Housing wanted for the 250 V alarm switch on a transformer relief valve: outdoors, IP54, -40 to 80 °C, 3,000 a year. Zero is the plunger's axis at the housing's front face; x runs sideways, y into the housing, z up.

- Valve cover below: M4 threads at x ±27, y 12.5 on a face at z -22.5, and at x 0, y 68.5 on a face at z -25.5. The housing must slide 0.6 mm either way in y, to set the plunger's stroke.
- Plunger unit on the front: a plate 58 x 39 mm, centred on zero, with M3 screws at 39 x 28 mm. Its nut, 18.5 mm over the corners, reaches inside.
- Switch: M3 screws at (24.1, 23.45) and (1.9, 33.75), seat at z -8.15 for the 3 mm nylon spacers that carry it.
- Terminal strip: M2.5 screws at (-14, 48.5) and (-14, 64.5), seat at z 2.5.
- Rear wall: M20 x 1.5 cable gland.
- Top: a removable lid with a rubber cord 1.6 mm wide.
- An earth screw, M4.

Seats at several heights, three feet and a closed wall all come out of one die, so the box is die cast in A380, and 3,000 a year pays for the tool. Threads and the faces for plunger unit and gland are machined afterwards. The metal body also lets one screw earth the whole box.

Its shell measures 125 x 80 x 42 mm. The floor is 3 mm thick. The wall is 4 mm at the seam, enough to carry the 1.6 mm cord, and drafted by 1° outside and 1.5° inside. The cord's line passes inside the four lid screws, so their holes cannot leak into the room.

Three feet cannot rock: two are 1 mm high and the rear one 4 mm, to match the cover's step. Their slots, 5.2 mm long for M4, give the 0.6 mm of slide each way. A recess under each foot takes an O-ring.

The front port is 22 mm wide and clears the nut; a 28 mm recess round it holds an O-ring under the plate. Ribs behind the plate's screws keep those holes blind, so no water follows the threads. A 2 mm pad thickens the wall for the gland, giving about four turns of thread.

The model, in CadQuery:

```python
"""Switch box.

The origin is the middle of the shell's underside; the brief's zero lies at (0, -40.5, 21.5).
"""

from math import radians, tan
import cadquery as cq

DRAFT, WALL_DRAFT = 2, 1  # die castings: bosses and ribs, long walls
FOOT_D = 42
BOX_L = 125
BOX_W = 80
BOX_H = 42
BOX_CORNER = 5
BOX_WALL = 4
FLOOR = 3
LID_SCREW_INSET = 5.5
CORNER_BOSS = 12.5
CORNER_CORE = (4.5, 35.5)
PLATE_W, PLATE_H, PLATE_T, PLATE_SCREWS, PLUNGER_Z, PLATE_PAD = 58, 39, 1.5, (39, 28), 21.5, 0.5
PORT_D, PORT_RECESS, BOX_TAP, PLATE_TAP = 22, (28, 1.5), 8.2, 6.3
GLAND_X = 27
GLAND_Z = 23
GLAND_PAD = 2
GLAND_PAD_W = 30
FEET, BOX_FOOT_D = [(-27, -28, 1), (27, -28, 1), (0, 28, 4)], 13  # x, y, height: a three-point seat, two on the raised centre
BOX_SET, FOOT_SLOT_W = 0.6, 4.3  # the box slides on its screws until the plunger unit's plate meets a round foot on the valve, FOOT_D wide, which sets the plunger's stroke
FOOT_RECESS_D, RECESS_DEPTH = 10.6, 1.15  # O-ring 7 x 1.5
STRIP_AT, STRIP_Z, EARTH_AT, EARTH_Z = (-14, 16), 24, (-40, -21), 13
PLUNGER_Y = 3.6
PLUNGER_L = 35.4
V3 = (27.8, 15.9, 10.3)
V3_HOLES = [(-11.1, 5.15), (11.1, -5.15)]
V3_TOUCH = (13, 12.1)
SPACER = (6, 3.2, 3)  # keeps the live tabs 5 mm from the earthed bosses
POLE_PITCH = 8
PAD_Y, GLAND_Y = -BOX_W / 2 - PLATE_PAD, BOX_W / 2 + GLAND_PAD
PLATE_Y = FOOT_D / 2
BOX_Y = PLATE_Y + PLATE_T - PAD_Y
SWITCH_AT = (V3_TOUCH[0], PLUNGER_Y + PLUNGER_L + V3_TOUCH[1] - BOX_Y, PLUNGER_Z - V3[2] / 2)
SWITCH_BOSS_Z = SWITCH_AT[2] - SPACER[2]


def corners_of(length, width):
    return [(a * length / 2, b * width / 2) for a, b in ((1, 1), (-1, 1), (-1, -1), (1, -1))]


def lean(height, angle=DRAFT):
    return height * tan(radians(angle))


LID_HOLES, PLATE_HOLES = corners_of(BOX_L - 2 * LID_SCREW_INSET, BOX_W - 2 * LID_SCREW_INSET), corners_of(*PLATE_SCREWS)
SWITCH_HOLES = [(SWITCH_AT[0] - x, SWITCH_AT[1] - y) for x, y in V3_HOLES]
STRIP_HOLES = [(STRIP_AT[0], STRIP_AT[1] + side * POLE_PITCH) for side in (-1, 1)]


def bosses(places, diameter, top, bottom):
    """Cast bosses with draft, this wide at their free end."""
    height = abs(top - bottom)
    cone = cq.Solid.makeCone(
        diameter / 2 + lean(height), diameter / 2, height, cq.Vector(0, 0, bottom), cq.Vector(0, 0, top - bottom)
    )
    return cq.Workplane("XY").pushPoints(places).eachpoint(lambda loc: cone.moved(loc))


def box_room(inset, drawn_in=0):
    """The outline at the seam, inset from the outside, which passes inside the four lid screws.

    Further down, the draft has drawn it in by this much.
    """
    x, y = BOX_L / 2 - inset - drawn_in, BOX_W / 2 - inset - drawn_in
    side = CORNER_BOSS + inset - BOX_WALL + drawn_in
    u, v = BOX_L / 2 - side, BOX_W / 2 - side
    outline = [
        (x, v), (u, v), (u, y), (-u, y), (-u, v), (-x, v),
        (-x, -v), (-u, -v), (-u, -y), (u, -y), (u, -v), (x, -v), (x, v),
    ]
    inner = cq.selectors.BoxSelector((-u - 0.1, -v - 0.1, -1), (u + 0.1, v + 0.1, 1))
    return (
        cq.Sketch()
        .polygon(outline)
        .vertices(-inner)
        .fillet(6.5 - inset - drawn_in)
        .reset()
        .vertices(inner)
        .fillet(inset + 1.5 + drawn_in)
        .reset()
    )


def box_shell(height, wall):
    """Box or lid, open upward, with the seam at this height."""
    drawn_in = lean(height, WALL_DRAFT)
    base = (
        cq.Sketch()
        .rect(BOX_L - 2 * drawn_in, BOX_W - 2 * drawn_in)
        .vertices()
        .fillet(BOX_CORNER - drawn_in)
        .reset()
    )
    shell = (
        cq.Workplane("XY")
        .placeSketch(base)
        .extrude(height, taper=-WALL_DRAFT)
        .faces("<Z")
        .edges()
        .fillet(1)
    )
    room = (
        cq.Workplane("XY")
        .placeSketch(
            box_room(wall, lean(height - FLOOR, 1.5)).moved(cq.Location((0, 0, FLOOR))),
            box_room(wall).moved(cq.Location((0, 0, height))),
        )
        .loft()
        .faces("<Z")
        .edges()
        .fillet(1)
    )
    return shell.cut(room)


def box_casting():
    """The box without its holes."""
    box = box_shell(BOX_H, BOX_WALL)
    pad_z = PLUNGER_Z - PLATE_H / 2
    for x, y, width, side in ((0, PAD_Y, PLATE_W, -1), (GLAND_X, GLAND_Y, GLAND_PAD_W, 1)):
        low, high = (width - 1.4) / 2, width / 2
        pad = (
            cq.Workplane("XZ", origin=(x, side * (BOX_W / 2 - 2), 0))
            .polyline([(-low, pad_z), (low, pad_z), (high, BOX_H), (-high, BOX_H)])
            .close()
            .extrude(-side * (abs(y) + 2 - BOX_W / 2))
        )
        box = box.union(pad)
    box = box.cut(bosses(LID_HOLES, *CORNER_CORE, 0))  # the corners are cored from below
    for x, y, height in FEET:
        box = box.union(bosses([(x, y)], BOX_FOOT_D, -height, 0))
        box = box.cut(bosses([(x, y)], FOOT_RECESS_D, RECESS_DEPTH - height, -height))
    ribs = [(x, BOX_WALL + 1.5 - BOX_W / 2) for x, _ in PLATE_HOLES[:2]]  # they keep the plate's screw holes blind
    for places, diameter, top in ((SWITCH_HOLES, 7, SWITCH_BOSS_Z), (STRIP_HOLES, 6, STRIP_Z), ([EARTH_AT], 8, EARTH_Z), (ribs, 5.5, BOX_H - 3)):
        box = box.union(bosses(places, diameter, top, FLOOR))
    return box


box = box_casting()
for places, top, thread, core in ((LID_HOLES, BOX_H, 3, 2.5), (SWITCH_HOLES, SWITCH_BOSS_Z, 3, 2.5), (STRIP_HOLES, STRIP_Z, 2.5, 2.05), ([EARTH_AT], EARTH_Z, 4, 3.3)):
    box = (
        box.copyWorkplane(cq.Workplane("XY", origin=(0, 0, top)))
        .pushPoints(places)
        .hole(thread, BOX_TAP)
        .pushPoints(places)
        .hole(core, BOX_TAP + 1.5)
    )

for x, y, height in FEET:
    slot = (
        cq.Workplane("XY", origin=(x, y, RECESS_DEPTH - height))
        .slot2D(4 + 2 * BOX_SET, FOOT_SLOT_W, 90)  # M4
        .extrude(height + FLOOR, taper=-2 * DRAFT)
    )
    box = box.cut(slot)

box = (
    box.copyWorkplane(cq.Workplane("XZ", origin=(0, PAD_Y, PLUNGER_Z)))
    .pushPoints([(0, 0)])
    .cboreHole(PORT_D, PORT_RECESS[0], PORT_RECESS[1], 7)  # O-ring 24 x 2
    .pushPoints(PLATE_HOLES)
    .hole(3, PLATE_TAP)  # M3
    .pushPoints(PLATE_HOLES)
    .hole(2.5, PLATE_TAP + 1)
)
box = (
    box.copyWorkplane(cq.Workplane("ZX", origin=(GLAND_X, GLAND_Y, GLAND_Z)))
    .pushPoints([(0, 0)])
    .hole(20, 9)  # gland thread M20 x 1.5
)

result = box
```
